This housing is the moving hand of a robot wrist. It carries two reducers at right angles and the mitre gears between them, in oil.

From the point where the axes cross, with y along the bend axis and x toward the tool:
- Bend reducer: face at y = -80; 166 mm spigot, 26 mm long; sixteen M8 on 184 mm.
- Flange reducer: face at x = 160; same spigot; sixteen M6 on 184 mm.
- Two gear cartridges, 68 mm across: flanges seat at y = 98.5 and x = 98.5; six M6 on 84 mm.
- Zeroing block: two M6 at x = 148, y = -102, z = ±20.
- Zeroing notch, 6 mm wide: y = 100, z = -95.
- Fork: 115 mm radius free about y, up to y = 101.
- Buffers: at ±120° they stand 103 mm beside the x axis, at x = 142.

Peak torques are 1,900 N m about y and 1,250 about x. The arm carries it, so keep it light. 1,500 a year.

Two short drums that meet at a right angle, with a common oil room, make a shape for a cored sand casting. I choose A356 with T6 treatment, because the arm carries every kilogram.

The drum about the bend axis is 210 mm across and its room 180 mm, so the wall is 15 mm. The nose toward the tool is 200 mm across. It stands 3 mm short of the buffers at 120° and meets them about 1° later.

Each reducer's spigot goes into a milled pilot 28 mm deep. Its screws hold by friction: sixteen M8 at 17 kN carry 16 × 17 × 0.092 × 0.15 = 3.8 kN m against 1.9. The flange reducer's sixteen M6 at 9 kN carry 16 × 9 × 0.092 × 0.15 = 2.0 kN m against 1.25. The threads are over two diameters deep, as aluminium needs.

The cartridges sit in 68 mm bores, 26 mm long, which keep the gears square to each other. All seats have 3 mm of stock. A 10 mm hole lets oil through to the flange reducer, and two M16 x 1.5 ports serve for filling and draining.

The model, in CadQuery:

```python
"""Swivel housing.

The origin is where the axes cross. Here x points away from the tool, so x and z have the opposite sign to the brief's; y is the same.
A5 is the bend axis, and A6 the axis of the tool flange.
"""

import math
import cadquery as cq

STOCK = 3
LEAD_IN = 0.5
PITCH = {6: 1, 8: 1.25}
X, Y, Z = cq.Vector(1, 0, 0), cq.Vector(0, 1, 0), cq.Vector(0, 0, 1)
NOTCH_D = 6
SPIGOT_D, SPIGOT_L = 166, 28

FORK_Y = (-110, 103)
A5_SEAT = cq.Plane((0, -80, 0), X, -Y)
A6_SEAT = cq.Plane((-160, 0, 0), Z, -X)
A5_NOTCH = cq.Plane((0, FORK_Y[1] - 3, 95), Z, Y)
SWIVEL_R, NOSE_R, SWIVEL_ROOM_R = 105, 100, 90
CARTRIDGE_Z, CARTRIDGE_D, CARTRIDGE_SCREWS = (48, 99, 119), 68, (84, 6)
SHIM_T = 0.46
CARTRIDGE_FACE = CARTRIDGE_Z[1] - SHIM_T
CARTRIDGES = [cq.Plane((0, CARTRIDGE_FACE, 0), Z, Y), cq.Plane((-CARTRIDGE_FACE, 0, 0), Z, -X)]
GAUGE_PAD = cq.Plane((-148, -NOSE_R - 2, 0), X, -Y)
GAUGE_BLOCK_SCREWS = [(0, y) for y in (-20, 20)]
OIL_DRILLING = cq.Plane((-116, 65, 0), Z, -X)

# Section planes: x is the radius, y runs along the axis
A5_SECTION = cq.Plane((0, 0, 0), Z, -X)
A6_SECTION = cq.Plane((0, 0, 0), Z, -Y)


def barrel(d, z0, z1, place):
    """A cylinder from z0 to z1 along a place's axis."""
    return cq.Workplane(place).workplane(offset=z0).circle(d / 2).extrude(z1 - z0)


def spun(corners, section):
    """A section (r, z) revolved about its axis; a third number rounds a corner."""
    points = [corner[:2] for corner in corners]
    sketch = cq.Sketch().polygon([*points, points[0]])
    for x, y, radius in [corner for corner in corners if len(corner) == 3]:
        sketch = sketch.vertices(cq.selectors.NearestToPointSelector((x, y, 0))).fillet(radius).reset()
    return cq.Workplane(section).placeSketch(sketch).revolve(360, (0, 0, 0), (0, 1, 0))


def pilot(face, d, depth):
    """A fitted bore with a lead-in at its mouth."""
    lead_in = cq.Solid.makeCone(d / 2 + LEAD_IN, d / 2 - LEAD_IN, 2 * LEAD_IN, face.origin, -face.zDir)
    return barrel(d, -depth, 0, face).union(lead_in)


def tap(d, depth, pitch=None):
    """Sizes of a tapped hole for cboreHole: the core runs two pitches deeper than the thread."""
    pitch = pitch or PITCH[d]
    return d - pitch, d, depth, depth + 2 * pitch


near, far, nose = A5_SEAT.origin.y, CARTRIDGE_FACE, -A6_SEAT.origin.x
cored = SPIGOT_D / 2 - STOCK

# Outside of the casting
notch_boss = cq.Solid.makeCone(
    7 + 16 * math.tan(math.radians(5)), 7, 16, A5_NOTCH.origin - Y * 16, Y)
outside = (
    spun([(0, near - STOCK), (SWIVEL_R, near - STOCK), (SWIVEL_R, far - 3, 22),
          (56, far - 3), (55, far + STOCK), (0, far + STOCK)], A5_SECTION)
    .union(spun([(0, 10), (NOSE_R - 8, 10), (NOSE_R - 6, 90), (NOSE_R, 125, 60),
                 (NOSE_R, nose + STOCK), (0, nose + STOCK)], A6_SECTION))
    .union(cq.Workplane(GAUGE_PAD).workplane(offset=-16).rect(20, 64).extrude(16 + STOCK)
           .edges("|Y").fillet(4))
    .union(notch_boss)
    .cut(barrel(2 * SWIVEL_R + 2, STOCK, 40, A5_SEAT))
)

# Room for the gears
room = spun([(0, near - STOCK), (cored, near - STOCK), (cored, near + 25), (SWIVEL_ROOM_R, near + 36),
             (SWIVEL_ROOM_R, far - 17, 14), (0, far - 17)], A5_SECTION)
for at in CARTRIDGES:
    room = room.cut(barrel(102, -26, 10, at))
room = room.union(spun([(0, far + STOCK), (53, far + STOCK), (56, 114), (cored, 116, 5),
                        (cored, nose + STOCK), (0, nose + STOCK)], A6_SECTION))
for at in CARTRIDGES:
    room = room.union(barrel(62, 50 - far, STOCK, at))

housing = outside.cut(room)

# Reducer seats
for seat, screw in ((A5_SEAT, 8), (A6_SEAT, 6)):
    housing = (
        housing.cut(barrel(2 * SWIVEL_R + 2, 0, STOCK, seat))
        .cut(pilot(seat, SPIGOT_D, SPIGOT_L))
        .copyWorkplane(cq.Workplane(seat))
        .polarArray(184 / 2, 0, 360, 16)
        .cboreHole(*tap(screw, 2 * screw + 3))
    )

# Cartridge seats
for at, face_d in zip(CARTRIDGES, (116, 104)):
    housing = (
        housing.cut(barrel(face_d, 0, STOCK, at))
        .cut(pilot(at, CARTRIDGE_D, 28))
        .copyWorkplane(cq.Workplane(at))
        .polarArray(CARTRIDGE_SCREWS[0] / 2, 0, 360, CARTRIDGE_SCREWS[1])
        .cboreHole(*tap(6, 14))
    )

# Gauge block pad
housing = (
    housing.cut(cq.Workplane(GAUGE_PAD).rect(24, 68).extrude(STOCK))
    .copyWorkplane(cq.Workplane(GAUGE_PAD))
    .pushPoints(GAUGE_BLOCK_SCREWS)
    .cboreHole(*tap(6, 9))
)

# M16 x 1.5 oil ports with their sealing faces
for a in (-60, 60):
    outward = cq.Vector(math.cos(math.radians(a)), 0, -math.sin(math.radians(a)))
    plug = cq.Plane(outward * (SWIVEL_R - 4) + Y * 30, Y, outward)
    housing = (
        housing.cut(barrel(24, 0, 12, plug))
        .copyWorkplane(cq.Workplane(plug))
        .pushPoints([(0, 0)])
        .cboreHole(*tap(16, 21, 1.5))
    )

# The countersink that the zeroing probe on the fork finds
housing = (
    housing.copyWorkplane(cq.Workplane(A5_NOTCH))
    .pushPoints([(0, 0)])
    .cskHole(2, NOTCH_D, 90, depth=NOTCH_D / 2)
)

# lets the oil through to the A6 reducer
housing = (
    housing.copyWorkplane(cq.Workplane(OIL_DRILLING))
    .pushPoints([(0, 0)])
    .hole(10, 30)
)

result = housing
```
